Each rotor of a delivery aircraft has two folding blades, held between a pair of these plates on top of the motor. The motor offers a flat seat 39 mm across, a 10 mm pilot 15 mm high, and four M3 threads on a 23 mm circle; outside the seat its face falls away. The blade roots are 6.4 mm thick and start 20.5 mm from the axis. They turn on sleeves 7 mm long, each on an M5 bolt 31 mm from the axis, with a nut 6.2 mm high. At 3,800 rpm each blade pulls outward with about 1.95 kN, and its root can pry the plates apart with 105 N at 42 mm. With eight rotors on each aircraft, 1,600 plates are needed a year.

I make both plates of a pair the same, which doubles the batch. Each is a 4 mm plate, 84 mm long, on a boss 39 mm across and 7 mm high. The lower one's boss stands on the motor and leaves room for the 6.2 mm nuts. The upper one's boss sits between the roots and sets the 7 mm gap that the sleeves need. At 19.5 mm radius it clears the roots by 1 mm with the blades spread. As they fold, the roots' 11 mm rounds pass it by 0.5 mm, and at about 86° the blades' necks, 27 mm wide at 7 mm beyond the bolt, meet the boss and fold no further.

They are milled from flat 6061-T6 bar with the boss upward, then faced from the other side and painted. The holes and the clamped faces are masked: the pilot measures 9.96 mm, so 0.02 mm of paint on the wall of its 10 mm hole would use up the clearance, and paint in the clamped joints would settle and slacken the screws.

Half a blade's pull, 975 N, crosses 71 mm² beside the bolt hole: 14 MPa. Prying is worse: 105 N acts 22.5 mm outside the boss, on 78 mm³, which gives 30 MPa.

Between the four screws, 11 mm pockets run up through the boss and leave a 1.5 mm floor, to save mass.

The part in CadQuery (millimetres):

```python
"""Blade clamp. Two alike hold a pair of blades: the first one's boss stands on the bell, the second's between the roots."""

import math
import cadquery as cq

SIDES = (-1, 1)  # left, right
M3_HOLE = 3.4
PROP_PILOT = 10
HUB_D, HUB_PCD, HUB_T, HUB_END_D, HUB_POCKET_D, HUB_POCKET_PCD, HUB_FLOOR = 39, 23, 4, 22, 11, 25, 1.5
BLADE_R = 31
ROOT_T = 7


def polar(r, angle):
    return r * math.cos(math.radians(angle)), r * math.sin(math.radians(angle))


def circle_of(d, count, first=45):
    return [polar(d / 2, first + 360 * k / count) for k in range(count)]


def hub_plate():
    """Two round ends, tangent to the round middle."""
    lean = math.degrees(math.acos((HUB_D - HUB_END_D) / 2 / BLADE_R))
    (x0, y0), (x1, y1) = polar(HUB_D / 2, lean), polar(HUB_END_D / 2, lean)
    return (
        cq.Workplane("XY", origin=(0, 0, ROOT_T))
        .moveTo(x0, y0)
        .threePointArc((0, HUB_D / 2), (-x0, y0))
        .lineTo(-BLADE_R - x1, y1)
        .threePointArc((-BLADE_R - HUB_END_D / 2, 0), (-BLADE_R - x1, -y1))
        .lineTo(-x0, -y0)
        .threePointArc((0, -HUB_D / 2), (x0, -y0))
        .lineTo(BLADE_R + x1, -y1)
        .threePointArc((BLADE_R + HUB_END_D / 2, 0), (BLADE_R + x1, y1))
        .close()
        .extrude(HUB_T)
    )


holes = (
    cq.Workplane("XY")
    .circle(PROP_PILOT / 2)
    .pushPoints(circle_of(HUB_PCD, 4))
    .circle(M3_HOLE / 2)
    .pushPoints([(s * BLADE_R, 0) for s in SIDES])
    .circle(5 / 2 + 0.05)
    .extrude(ROOT_T + HUB_T)
)
pockets = (
    cq.Workplane("XY")
    .pushPoints(circle_of(HUB_POCKET_PCD, 4, 0))
    .circle(HUB_POCKET_D / 2)
    .extrude(ROOT_T + HUB_T - HUB_FLOOR)
)

result = (
    cq.Workplane("XY")
    .circle(HUB_D / 2)
    .extrude(ROOT_T)
    .union(hub_plate(), clean=False)
    .cut(holes, clean=False)
    .cut(pockets, clean=False)
)
```
